The right half of a toy rabbit's body hides nothing: the child should see the levers move. It also keeps them on their pegs. Datum: x outboard from the seam, then (y aft, z up from the floor).

- Left shell: 6 mm spigots, 2.7 long, at (−27.6, 41.3) and (19, 67.8), where the head's posts leave 3 mm each side; a 3 mm beaded pin at (58.2, 31.5).
- Front leg: 4 mm peg at (−3.4, 32.9) to x 22.5; tab face at x 21.1.
- Lever: 3 mm peg at (27.5, 44) to x 17.4; lever face at x 16.3.
- Link: hub face at x 20.2, sweeping y 15 to 25; the lever's other 3 mm peg stands through the hub to x 21.3.
- Hind leg: 7 mm hip peg at (49, 24.6); a slot housing, 5.75 mm wide, reaches in to x 21, 15.4 to 23.3 mm from the hip, swinging 22°.
- Tail blade, 3 × 6.4 mm, along the seam at z 31.5.

The battery base, 16.4 mm to each side of the seam and pitched 9° nose up, and the front paw pass through below. The gear case, 11 mm to each side, runs out at the neck, and its heel, 5.6 mm to each side, at the stern. Children fit it by hand; it gets dropped. 150,000 yearly.

Clear polycarbonate shows the works and stands knocks. The shell is moulded with a 1.6 mm wall and bulges 26.8 mm from the seam.

Its inner side does the keeping. A boss ends 0.2 mm from the front leg's tab and another 0.3 mm from the lever, and each takes the end of the peg in a hole, so the peg is held at both ends. Ribs that end 0.3 mm off the link's hub stop the link from sliding off.

At the neck two lugs, 3 mm thick, fit over the spigots and leave room for the head's posts. The throat hole is 6.12 mm and the nape hole 6.25, so one locates and the other allows for error. At the tail a socket slit into three fingers snaps over the beaded pin.

Windows clear the front leg, the swinging slot housing, the hip peg and the stern of the base. A short collar at the rear guides the tail's blade. The windows' sides taper by 3°, so that the mould's steel can shut against itself.

CAD program (CadQuery, mm):

```python
"""Body shell right. It is drawn with x outboard and mirrored at the end, so the finished shell lies at negative x."""

import cadquery as cq
from math import acos, atan2, cos, degrees, hypot, radians, sin, sqrt, tan

SIDE = cq.Location(cq.Plane.named("YZ"))  # side views are (y, z), and rise along +x, the pull of most moulds


def polar(centre, radius, angle):
    return centre[0] + radius * cos(radians(angle)), centre[1] + radius * sin(radians(angle))


def bearing(start, end):
    return degrees(atan2(end[1] - start[1], end[0] - start[0]))


def span(start, end):
    return hypot(end[0] - start[0], end[1] - start[1])


DRAFT, BOSS_DRAFT, SHUT_DRAFT = 1, 0.6, 3
PLAY = 0.25
LEAD_IN = 0.4
PEG, SOCKET, RIB = 3, 5.4, 1.1
SNAP_NECK, SNAP_BEAD, SNAP_LIP, SNAP_LONG = 2.55, 3, 1, 2.8  # the beaded pins that close head, body and thighs
FINGERS, FINGER_LONG, FINGER_SLIT = 3, 7, 1.15  # their slit sockets, which hold about 35 N each and spring back
THROAT, NAPE = (-27.6, 41.3), (19, 67.8)
NECK_POSTS = [THROAT, NAPE]  # they pass through the body's lugs
NECK_LUG = 3
NECK_SPIGOT = 6
BODY_RIM = [(30, 7.5, -0.9), (46, 7, -1), (58, 12, -1.1), (64, 21.5, -1.1), (64.8, 33, -1.2), (60.5, 45, -1.4), (51.4, 55, -1.5), (37, 61, -1.1),
            (22, 62.5, -0.8), (6, 61, -0.9), (-9, 54.5, -1), (-19.3, 44.5, -1.4), (-21, 33, -1.6), (-13, 22.6, -1), (-1.5, 14.4, -0.8), (14, 9.8, -0.9)]
BODY_APEX, BODY_HALF, BODY_WALL = (12, 33), 26.8, 1.6
LEG_OPENING, LEG_OPENING_FROM = [(-20, 12, 3), (4, 12, 3), (6, 24, 4), (2, 29.6, 3), (-6, 29.6, 4), (-10, 31.8, 3), (-17, 29.8, 3)], 14
NECK_OPENING = [(-22.6, 40.5, 1), (-10, 39.5, 2), (13.5, 52, 2), (13.5, 72, 1), (-22.6, 72, 1)]
STERN_OPENING = [(46, 0, 1), (72, 0, 1), (72, 21.5, 1), (52, 19.5, 5)]
CHEST_OPENING = [(-21, 14, 1), (-2, 14, 1), (-2, 26, 1), (-17.5, 25.4, 1)]  # the shell goes on over the front leg
GUIDE_RIBS = [((16.9, 30), (16.9, 48)), ((13.3, 30), (13.3, 46)), ((23.8, 36), (26, 42.4))]
TAIL_Z = 31.5
TAIL_PIN = (58.2, TAIL_Z)
BLADE = (3, 6.4)
TAIL_COLLAR = 66
PITCH, BASE_AT = 9, (27, 20)
BASE = cq.Location((0, *BASE_AT), (1, 0, 0), -PITCH)
BASE_SIDE = BASE * SIDE  # side views in that frame


def deck(back, up):
    """The side view (y, z) of a place in the base's frame."""
    return polar(polar(BASE_AT, back, -PITCH), up, 90 - PITCH)


BASE_HALF, BASE_END = 16.4, 29.4
DECK = 9.1
PARTING = 8
HIP_BACK, SHOULDER_BACK = 21, -32
HIP, SHOULDER = deck(HIP_BACK, PARTING), deck(SHOULDER_BACK, PARTING)
HIP_ROOT = 7
SHOULDER_PEG = 4
SHOULDER_PLAY = 0.2
COVER_SCREW = -34.1
CASE_HALF = 11
SLIDE = (8.6, 3.7, 3.6)
POD_FROM = BASE_END + 0.2
POD_HALF = 5.6
POD_TOP = 11.7
POD_WALL = 1.1
SLIDE_AT = POD_FROM + POD_WALL + SLIDE[1] / 2 + 0.1
POD_TO = 2 * SLIDE_AT - POD_FROM
LEVER_AT = (27.5, 44)
LINK_REAR = (31, 32.8)
LEVER_X = (13.6, 16.3)
TAB_X = (19, 21.1)
LINK_HUB = 20.2
HIP_SWING = 22
SLOT = (18.3, 20.4)


def rounded(corners):
    """The fillet circles of a polygon of (a, b, radius) that runs anticlockwise; a hollow corner's radius comes out negative."""
    circles = []
    for before, (a, b, r), after in zip(corners[-1:] + corners[:-1], corners, corners[1:] + corners[:1]):
        come = bearing(before, (a, b))
        turn = (bearing((a, b), after) - come + 180) % 360 - 180
        r = r if turn > 0 else -r
        circles.append((*polar((a, b), r / cos(radians(turn / 2)), come + turn / 2 + 90), r))
    return circles


def oblong(a0, a1, b0, b1, r):
    return [(a0 + r, b0 + r, r), (a1 - r, b0 + r, r), (a1 - r, b1 - r, r), (a0 + r, b1 - r, r)]


def disc(at, d):
    return [(*at, d / 2)]


def strip(start, end, wide):
    return [(*start, wide / 2), (*end, wide / 2)]


def belt(circles, inset=0):
    """The face inside a belt that runs anticlockwise round circles (a, b, radius), and behind those of negative radius."""
    circles = [(a, b, r - inset) for a, b, r in circles]
    if len(circles) == 1:
        a, b, r = circles[0]
        return cq.Face.makeFromWires(cq.Wire.makeCircle(r, cq.Vector(a, b, 0), cq.Vector(0, 0, 1)))
    pairs = list(zip(circles, circles[1:] + circles[:1]))
    normals = [bearing(p, q) - degrees(acos((p[2] - q[2]) / span(p, q))) for p, q in pairs]
    edges = []
    for (p, q), come, go in zip(pairs, normals[-1:] + normals[:-1], normals):
        sweep = (go - come) % 360 if p[2] > 0 else -((come - go) % 360)
        edges.append(cq.Edge.makeThreePointArc(*(cq.Vector(*polar(p, p[2], come + sweep * k / 2)) for k in range(3))))
        edges.append(cq.Edge.makeLine(cq.Vector(*polar(p, p[2], go)), cq.Vector(*polar(q, q[2], go))))
    return cq.Face.makeFromWires(cq.Wire.assembleEdges(edges))


def shrunk(rim, by):
    """The points of a rim, moved inward."""
    around = zip(rim[-1:] + rim[:-1], rim, rim[1:] + rim[:1])
    return [(*polar(point, by, bearing(before, after) + 90), *point[2:]) for before, point, after in around]


def pad(circles, start, end, draft=DRAFT, on=SIDE):
    """A belt outline from one height to another, narrowing by its draft on the way."""
    base = belt(circles).moved(cq.Location((0, 0, start)))
    if draft:
        top = belt(circles, abs(end - start) * tan(radians(draft))).moved(cq.Location((0, 0, end)))
        solid = cq.Solid.makeLoft([base.outerWire(), top.outerWire()], True)
    else:
        solid = cq.Solid.extrudeLinear(base, cq.Vector(0, 0, end - start))
    return cq.Workplane(obj=solid.moved(on))


def turned(profile, at):
    """A profile of (radius, height), revolved about the line along +x through a point of the side view."""
    points = [(height, radius) for radius, height in profile]
    return cq.Workplane("XY", origin=(0, *at)).polyline(points).close().revolve(360, (0, 0, 0), (1, 0, 0))


def dome(rim, apex, height, wall=0):
    """A sculpted half body, lofted from its rim up to its apex; with a wall, the room inside it."""
    edge, top, contours = shrunk(rim, wall), height - wall, []
    for step in range(11):
        h = sin(radians(8.7 * step))
        sizes = [sqrt(1 - h ** (2 - wedge) if wedge < -1 else (1 - h) * (1 + h - wedge * h * h)) * (1 - 0.03 * h) for _, _, wedge in edge]
        points = [cq.Vector(h * top, apex[0] + (a - apex[0]) * s, apex[1] + (b - apex[1]) * s) for (a, b, _), s in zip(edge, sizes)]
        contour = cq.Edge.makeSpline(points, periodic=True, parameters=list(range(len(points) + 1)))
        contours.append(cq.Wire.assembleEdges([contour]))
    return cq.Workplane(obj=cq.Solid.makeLoft(contours))


def tied_post(at, d, start, end, toward=None, reach=12, free=0.6):
    """A post that grows toward the wall that carries it, with a rib to the nearest side wall that leaves its end free."""
    post = pad(disc(at, d), start, end, -BOSS_DRAFT)
    if toward is not None:
        post = post.union(pad(strip(at, polar(at, reach, toward), RIB), start + free, end, -BOSS_DRAFT))
    return post


def snap_socket(at, mouth, end, toward):
    """A post that is slit into fingers, with a lip that closes behind a pin's bead."""
    long = end - mouth
    neck, bead = SNAP_NECK / 2, SNAP_BEAD / 2
    profile = [(0, 0), (bead + 0.15, 0), (neck, SNAP_LIP - 0.3), (neck, SNAP_LIP), (bead, SNAP_LIP + bead - neck), (bead, SNAP_LONG),
               (bead - (long - SNAP_LONG) * tan(radians(BOSS_DRAFT)), long), (0, long)]
    socket = tied_post(at, SOCKET, mouth, end, toward, free=FINGER_LONG + 0.4)
    socket = socket.cut(turned([(r, mouth + deep) for r, deep in profile], at))
    for k in range(FINGERS):
        slit = strip(at, polar(at, SOCKET / 2 + 0.2, toward + 360 * k / FINGERS), FINGER_SLIT)
        socket = socket.cut(pad(slit, mouth, mouth + FINGER_LONG, BOSS_DRAFT))
    return socket


def peg_hole(at, d, start, end):
    """A hole for a peg that comes from -x, with a lead-in."""
    r = d / 2
    return turned([(0, start), (r + LEAD_IN, start), (r, start + LEAD_IN), (r, end), (0, end)], at)


def slot_ends(swing=0):
    return [polar(HIP, r, bearing(HIP, LINK_REAR) + swing) for r in SLOT]


def shell_notches():
    """Openings at the seam: the belly round the battery cover, the stern round the case's heel, the neck round the motor, and the tail's way."""
    half, rear = BASE_HALF + 0.4, BASE_END + 0.5
    belly = [(-3, COVER_SCREW - 5.2, 1), (3.8, COVER_SCREW - 4.8, 3), (8.4, -31.1, 1), (half, -30.7, 1), (half, rear - 0.3, 4), (-3, rear + 0.6, 1)]
    blade = oblong(TAIL_PIN[0] + 3.2, 70, TAIL_Z - BLADE[1] / 2 - 0.15, TAIL_Z + BLADE[1] / 2 + 0.15, 0.3)
    return [pad(rounded(belly), -30, DECK + 0.5, 0, BASE),
            pad(oblong(BASE_END - 3, POD_TO + 4, -5, POD_TOP + 0.3, 0.5), POD_HALF + 0.4, -1, -SHUT_DRAFT, BASE_SIDE),
            pad(rounded(NECK_OPENING), CASE_HALF + 0.6, -1, -SHUT_DRAFT),
            pad(blade, BLADE[0] / 2 + 0.1, -1, -DRAFT)]


def shell_windows():
    """Openings in the flank: for the front leg, the thigh's slot, the stern of the base and the hip peg."""
    (near, far), (low_near, low_far) = slot_ends(-1), slot_ends(HIP_SWING + 1)
    return [pad(rounded(LEG_OPENING), LEG_OPENING_FROM, 45, -SHUT_DRAFT),
            pad(rounded(CHEST_OPENING), -1, 20, -SHUT_DRAFT),
            pad([(*p, 3.5) for p in (near, far, low_far, low_near)], 21, 45, -SHUT_DRAFT),
            pad(rounded(STERN_OPENING), -1, 45, -SHUT_DRAFT),
            pad(disc(HIP, HIP_ROOT + 0.1), BASE_HALF + 0.6, 45, -SHUT_DRAFT)]


cheek = BLADE[0] / 2 + 0.1
bosses = snap_socket(TAIL_PIN, cheek, 20, 0)
for at, d, start in ((SHOULDER, SHOULDER_PEG, TAB_X[1] + 0.2), (LEVER_AT, PEG, LEVER_X[1] + 0.3)):  # they keep tab and lever on their pegs
    r = (d + SHOULDER_PLAY) / 2
    bore = [(0, start), (r + 0.3, start), (r, start + 0.3), (r - (BODY_HALF - start) * tan(radians(BOSS_DRAFT)), BODY_HALF), (0, BODY_HALF)]
    bosses = bosses.union(tied_post(at, d + 2.6, start, BODY_HALF)).cut(turned(bore, at))
for ends in GUIDE_RIBS:  # they keep the link on the lever
    bosses = bosses.union(pad(strip(*ends, RIB), LINK_HUB + 0.3, BODY_HALF, -BOSS_DRAFT))

room = (
    dome(BODY_RIM, BODY_APEX, BODY_HALF, BODY_WALL)
    .union(pad(strip(SHOULDER, (SHOULDER[0] - 0.6, SHOULDER[1] - 3), 9.4), TAB_X[1] + 0.3, 15, -SHUT_DRAFT))
    .cut(bosses)
)

shell = dome(BODY_RIM, BODY_APEX, BODY_HALF).union(
    pad(oblong(TAIL_COLLAR - 4, TAIL_COLLAR, TAIL_Z - BLADE[1] / 2 - 1.4, TAIL_Z + BLADE[1] / 2 + 1.4, 0.5), 0, cheek + 1.2)
)
for at, root in zip(NECK_POSTS, ((-19.5, 37.2), (19, 60.5))):
    shell = shell.union(pad([(*at, 4.3), (*root, 1.8 if root[0] < 0 else 3)], 0, NECK_LUG))
shell = shell.cut(room)
for opening in shell_notches() + shell_windows():
    shell = shell.cut(opening)
for at in NECK_POSTS:
    shell = shell.cut(peg_hole(at, NECK_SPIGOT + (PLAY / 2 if at == THROAT else PLAY), 0, NECK_LUG))

result = shell.mirror("YZ")
```
